- Joins a filament feeder's outlet to a push-in tube fitting.
- Datum: the lower face, z = 0, on the filament's axis; z up.
- Housing: split along the axis, with a hot end's groove mount. Its rib enters a neck 12 mm in diameter from z = 2.2 to 8.2. The pockets above and below have flat sides 16.2 mm apart and 10 mm of depth each way from the axis.
- A filament guide stands on the top face, at z = 11.9.
- Fitting: M6 × 1, thread 5 mm long, seated on the lower face. Users tighten it with a spanner and may replace it.
- A 4 mm PTFE liner passes through from the guide to the inner end of the fitting, at z = 5.
- Load: 75 N along the axis, both ways.
- Yearly need: 50,000.

The fitting will be tightened and replaced, so its thread should be metal. Aluminium 6061-T6 is light and cuts fast.

Hexagon bar, 16 mm across flats, gives the collars their size without milling. The flats lie against the pocket's sides and stop the adaptor turning under the spanner. The corners are turned down to 18 mm, within the pocket's depth.

The neck is turned to 12 × 6 mm between a 2.2 mm lower collar and a 3.7 mm upper one. These collars pass the 75 N to the housing's rib in both directions.

A 4.1 mm bore lets the liner through. From below, the M6 thread is 7 mm deep, 2 mm more than the fitting needs, so that the fitting seats on the face and not on the end of the thread. The tapping drill goes on to 8.6 mm to give the tap room.

The model, in FreeCAD:

```python
"""Bowden adaptor."""

import FreeCAD as App
import Part
from FreeCAD import Vector
from math import cos, radians, sin, tan

EDGE = 0.3  # broken edges
TUBE_D = 4
TUBE_SEAT = TUBE_D + 0.1
BOTTOM = -20.7
COLLAR_D, NECK_D, NECK_H, LOWER_COLLAR, UPPER_COLLAR = 16, 12, 6, 2.2, 3.7
COLLAR_CORNERS = 18  # the adaptor's collars are hexagons
NECK_BOTTOM = BOTTOM + LOWER_COLLAR
NECK_TOP = NECK_BOTTOM + NECK_H
ADAPTOR_TOP = NECK_TOP + UPPER_COLLAR
FITTING_THREAD = 6
TAPPED_DEPTH = 7
TAP_DRILL = 5
TAP_DRILL_DEPTH = 8.6

height = ADAPTOR_TOP - BOTTOM

# its flats hold it while the fitting is tightened
corner_radius = COLLAR_D / cos(radians(30)) / 2
corners = [
    Vector(corner_radius * cos(radians(a)), corner_radius * sin(radians(a)), 0)
    for a in range(0, 360, 60)
]
hexagon = Part.Face(Part.makePolygon(corners + corners[:1])).extrude(Vector(0, 0, height))

neck = Part.makeCylinder(COLLAR_CORNERS, NECK_H, Vector(0, 0, LOWER_COLLAR)).cut(
    Part.makeCylinder(NECK_D / 2, NECK_H, Vector(0, 0, LOWER_COLLAR))
)

tapped_hole = [
    Part.makeCylinder(FITTING_THREAD / 2, TAPPED_DEPTH),
    Part.makeCylinder(TAP_DRILL / 2, TAP_DRILL_DEPTH),
    Part.makeCone(
        TAP_DRILL / 2, 0, TAP_DRILL / 2 * tan(radians(20)), Vector(0, 0, TAP_DRILL_DEPTH)
    ),
]

adaptor = Part.makeCylinder(COLLAR_CORNERS / 2, height)
adaptor = adaptor.makeChamfer(
    EDGE, [e for e in adaptor.Edges if isinstance(e.Curve, Part.Circle)]
)
# turn the seam onto a flat, where the hexagon cuts it away
adaptor.rotate(Vector(0, 0, 0), Vector(0, 0, 1), 30)
adaptor = adaptor.common(hexagon).cut(neck)
adaptor = adaptor.cut(Part.makeCylinder(TUBE_SEAT / 2, height))
for tool in tapped_hole:
    adaptor = adaptor.cut(tool)

result = adaptor
Part.show(result)
```
